This pinion goes on a servo motor that tilts a robot's wrist. Distances are from the motor's flange, along the shaft.

- Shaft: 12 mm in diameter, from a shoulder at 4 mm to its end at 30 mm, with a 4 mm key and an M4 thread in the end.
- The gear that it drives has 37 teeth, module 1.5, 20° pressure angle, and lies at 30 to 42 mm, beyond the shaft's end. Centres are 52.5 mm apart. The ratio calls for 33 teeth.
- The pinion is fitted to the motor on the bench. Both then go in together through a 68 mm opening.
- 0.7 N m at peak, 3,000 rpm, reversing, in oil.
- A fitter must be able to move it to a replacement motor.

Quantity: 400 a year.

The mating gear lies entirely beyond the motor's shaft, so the teeth have to overhang. I make the pinion a cup: a 26 mm hub grips the shaft from 4 mm nearly to its end, and the toothed part reaches on to 43 mm.

Inside the overhang an 18 mm recess takes a washer and an M4 screw. The step at 31 mm lies 1 mm beyond the shaft's end, so the screw pulls the hub against the motor's shoulder. Undo it, and the pinion slides off for the next motor.

The overhang is harmless: 0.7 N m gives 28 N at the teeth, and some 14 mm of steel lies between recess and tooth roots. The 14 mm tooth width covers the mate by 1 mm on each side. At 52.5 mm outside diameter the pinion passes the 68 mm opening.

The keyway runs right through, in one pass. Material is 16MnCr5, turned, hobbed, case-hardened, and ground in the bore.

The part in CadQuery (millimetres):

```python
"""Bend pinion."""

import math
import cadquery as cq

PRESSURE_ANGLE, BACKLASH = 20, 0.08


def polar(radius, degrees):
    return radius * math.cos(math.radians(degrees)), radius * math.sin(math.radians(degrees))


def half_tooth(module, teeth, radius):
    """Half the angle of an involute tooth at a radius, in degrees."""
    pitch = module * teeth / 2
    rolls = [math.acos(min(1, pitch * math.cos(math.radians(PRESSURE_ANGLE)) / r)) for r in (pitch, radius)]
    at_pitch, here = [math.tan(a) - a for a in rolls]
    return math.degrees((math.pi * module / 2 - BACKLASH) / (2 * pitch) + at_pitch - here)


def toothed_bar(module, teeth, z, length):
    """A spur gear's teeth, from height z up. A tooth points along +X."""
    pitch = module * teeth / 2
    root, tip = pitch - 1.25 * module, pitch + 1.05 * module
    foot = max(root, pitch * math.cos(math.radians(PRESSURE_ANGLE)))
    middle = (2 * foot + tip) / 3

    def point(k, side, r):
        return polar(r, 360 * k / teeth + side * half_tooth(module, teeth, r))

    outline = cq.Workplane("XY", origin=(0, 0, z)).moveTo(*point(-1, 1, root))
    for k in range(teeth):
        outline = (
            outline.lineTo(*point(k, -1, root))
            .lineTo(*point(k, -1, foot))
            .threePointArc(point(k, -1, middle), point(k, -1, tip))
            .lineTo(*point(k, 1, tip))
            .threePointArc(point(k, 1, middle), point(k, 1, foot))
            .lineTo(*point(k, 1, root))
        )
    return outline.close().extrude(length)


# The motor's flange lies on z = 0 and its shaft points down.
SHAFT, SHAFT_LENGTH, SHOULDER, KEY = 12, 30, 4, 4
KEYWAY_TOP = SHAFT / 2 + KEY / 2 - 0.2  # DIN 6885

ROLL_MODULE, ROLL_WIDTH = 1.5, 12
MOTOR_SEAT_X = 58
BEND_TEETH = 33
BEND_GEAR_X = 100

front = BEND_GEAR_X - MOTOR_SEAT_X  # from the motor's flange to the mate's front face
start, shoulder, end = -front - 1, ROLL_WIDTH + 1 - front, -SHOULDER
length = end - start
outside, hub = ROLL_MODULE * (BEND_TEETH + 2) / 2, 26 / 2
bore, relief, relief_end = SHAFT / 2, 18 / 2, -SHAFT_LENGTH - 1
chamfer = 0.5

blank = (
    cq.Workplane("XZ")
    .polyline([
        (relief + chamfer, start),
        (outside - chamfer, start),
        (outside, start + chamfer),
        (outside, shoulder - chamfer),
        (outside - chamfer, shoulder),
        (hub, shoulder),
        (hub, end - chamfer),
        (hub - chamfer, end),
        (bore + chamfer, end),
        (bore, end - chamfer),
        (bore, relief_end + chamfer),
        (bore + chamfer, relief_end),
        (relief, relief_end),
        (relief, start + chamfer),
    ])
    .close()
    .revolve(360, (0, 0, 0), (0, 1, 0))
)

keyway = cq.Workplane("XY", origin=(0, 0, start)).box(KEYWAY_TOP, KEY, length, centered=(False, True, False))

result = blank.intersect(toothed_bar(ROLL_MODULE, BEND_TEETH, start, length)).cut(keyway)
```
